Needed: 60 a year of the outer tube for a simulator's electric cylinder. Heights are from its lower end; angles are from the switch rail.

- Bearing housing: 129.8 mm spigot entering 39.5 mm, O-ring 131.5 mm across before fitting, at 30.5 mm height, M8 threads at 16 mm height, at 60, 120, 240 and 300°.
- Piston's guide ring: 129.7 mm across, travels from 101 to 566 mm.
- Top collar: 148 mm bore from 645 to 715 mm, where the tube ends; M6 screws at 695 mm, every 60° from 30°. It carries the rod's bush, which must run true to the piston.
- Switch rail: M4 screws at 330 and 560 mm, 0°.
- Breather: M20 × 1.5, stem 6 mm, collar 25 × 3 mm, at 212 mm, 180°. It must stay out of the bore.
- Room outside, on the rail's side: 85 mm radius up to 220 mm, where the motor stands, and 76 mm at 221 to 223 mm, where the motor's covers reach round the tube.
- Load: 20 kN pull through the collar at an end stop.

A long, smooth bore is the costly part, so I buy it: honed 6061-T6 cylinder tube, 150 mm outside and 130 mm inside. The shop leaves the bore's face as it comes and works only on the ends, the outside and the holes' inner edges.

The top 71 mm are turned to 147.95 mm, true to the bore, so that the collar's bush and the piston share one axis. This seat stays free of powder coat. The 9 mm of wall left there takes the M6 threads.

A 2 mm chamfer opens the lower end to 134 mm, wide enough to lead in the O-ring.

The holes' inner edges are rounded, by 1 mm at the M8 screws and by 0.3 mm at all the others. The O-ring passes the M8 screws' holes on its way in and springs out into them by up to (131.5 − 130) / 2 = 0.75 mm, where a sharp edge could cut it. The guide ring runs over the breather's hole and the M4 holes, and sharp edges there would scrape it. At an end stop each M8 screw passes 5 kN into the 8 × 9 mm of wall that the rounding leaves it, or 69 MPa.

The breather gets a spot face 26 mm wide and 3 mm deep. Its collar lies flush in the middle and stands 1 mm out at the sides, where the tube curves away. Its tip ends 10 − 3 − 6 = 1 mm short of the bore.

CAD program (FreeCAD, mm):

```python
"""Barrel."""

import FreeCAD as App
import Part
from FreeCAD import Vector
import math

STROKE, SPARE = 400, 20  # the spare travel is the way in which a drive stops its leg from full speed
TRAVEL = STROKE / 2 + SPARE  # each way to the buffers
CLEAR = {3: 3.4, 4: 4.5, 5: 5.5, 6: 6.6, 8: 9, 10: 11, 12: 13}
YOKE_REACH = 86
CASE_H = 72
PLATE_T = 20
PLATE_S = YOKE_REACH + CASE_H
MOTOR_S = PLATE_S + PLATE_T
BARREL_D, BARREL_WALL, BARREL_TOP_S = 150, 10, 950
BARREL_BORE = BARREL_D - 2 * BARREL_WALL
COLLAR_SEAT = 148
HOUSING_FLANGE = 12
HOUSING_H = 51.5
HOUSING_SHOULDER = 8
BEARING_W = 15
SHOULDER_S = MOTOR_S + HOUSING_SHOULDER + 2 * BEARING_W
RING_T = 15
RING_GAP = 0.5
RING_SPIGOT = MOTOR_S + HOUSING_H + RING_GAP - SHOULDER_S
BUFFER_T = 40
BUFFER_S = SHOULDER_S + RING_SPIGOT + RING_T
COLLAR_H = 115
COLLAR_SKIRT = 70
COLLAR_SCREW_Z = 50
COLLAR_SCREWS = range(30, 390, 60)
COLLAR_S = BARREL_TOP_S - COLLAR_H
BARREL_S = MOTOR_S + HOUSING_FLANGE
BARREL_L = COLLAR_S + COLLAR_SKIRT - BARREL_S
BARREL_SCREW_S, BARREL_SCREWS = 206, (60, 120, 240, 300)
PISTON_S = BUFFER_S + BUFFER_T + TRAVEL
NIPPLE_Z, NIPPLE_TURN = 97, 180  # the piston's grease nipple: its height on the piston, and its angle; the breather sits where the nipple stands when the cylinder is run in to the end of its stroke, 20 mm before the buffer
BREATHER_D = 20
BREATHER_S = PISTON_S - STROKE / 2 + NIPPLE_Z
BREATHER_HEAD_H = 3
BREATHER_SEAT_D = 26
RAIL_SCREW_S = (520, 750)
BARREL_SCREW_EDGE, HOLE_EDGE = 1, 0.3  # radii of the holes' inner edges: the O-ring is pushed past the barrel screws' holes, and the guide ring runs over others


def radial(r, z, turn):
    """A place on a round face, its z pointing outward."""
    around = App.Rotation(Vector(0, 0, 1), turn)
    return App.Placement(around.multVec(Vector(r, 0, z)), around * App.Rotation(Vector(0, 1, 0), 90))


def hole(place, d, depth):
    """The cutter of a hole, which also stands 1 mm out of the face."""
    return Part.makeCylinder(d / 2, depth + 1, Vector(0, 0, -depth)).transformed(place.toMatrix())


def half_section(outside, inside):
    """The half section of a round piece, from (diameter, z) points that rise in z."""
    points = [Vector(d / 2, 0, z) for d, z in [*outside, *inside[::-1]]]
    return Part.Face(Part.makePolygon(points + points[:1]))


def step(d, z0, z1, start=0, end=0):
    """One diameter of a profile, with a chamfer at either end; in a bore the chamfers are negative."""
    return [(d - 2 * start, z0)] * bool(start) + [(d, z0 + abs(start)), (d, z1 - abs(end))] + [(d - 2 * end, z1)] * bool(end)


def barrel_profile():
    seat = BARREL_L - COLLAR_SKIRT - 1
    return step(BARREL_D, 0, seat) + step(COLLAR_SEAT - 0.05, seat, BARREL_L, 0, 1), step(BARREL_BORE, 0, BARREL_L, -2)


barrel = half_section(*barrel_profile()).revolve(Vector(0, 0, 0), Vector(0, 0, 1), 360)
barrel = barrel.rotated(Vector(0, 0, 0), Vector(0, 0, 1), 45)  # turned, so that the faces' seams miss the holes whose edges are rounded
for a in BARREL_SCREWS:
    barrel = barrel.cut(hole(radial(BARREL_D / 2, BARREL_SCREW_S - BARREL_S, a), CLEAR[8], BARREL_WALL + 1))
for a in COLLAR_SCREWS:
    barrel = barrel.cut(hole(radial(BARREL_D / 2, COLLAR_S + COLLAR_SCREW_Z - BARREL_S, a), 6, BARREL_WALL + 1))
breather = radial(BARREL_D / 2, BREATHER_S - BARREL_S, NIPPLE_TURN)
barrel = barrel.cut(hole(breather, BREATHER_SEAT_D, BREATHER_HEAD_H))
barrel = barrel.cut(hole(breather, BREATHER_D, BARREL_WALL + 2))
for s in RAIL_SCREW_S:
    barrel = barrel.cut(hole(radial(BARREL_D / 2, s - BARREL_S, 0), 4, BARREL_WALL + 1))
for radius, low, high in ((BARREL_SCREW_EDGE, 0, HOUSING_H), (HOLE_EDGE, HOUSING_H, BARREL_L)):
    rims = [e for e in barrel.Edges if isinstance(e.Curve, Part.BSplineCurve) and low < e.Vertexes[0].Z < high]
    rims = [e for e in rims if math.hypot(e.Vertexes[0].X, e.Vertexes[0].Y) < BARREL_BORE / 2 + 0.1]  # only those in the bore
    barrel = barrel.makeFillet(radius, rims)

result = barrel
Part.show(result)
```
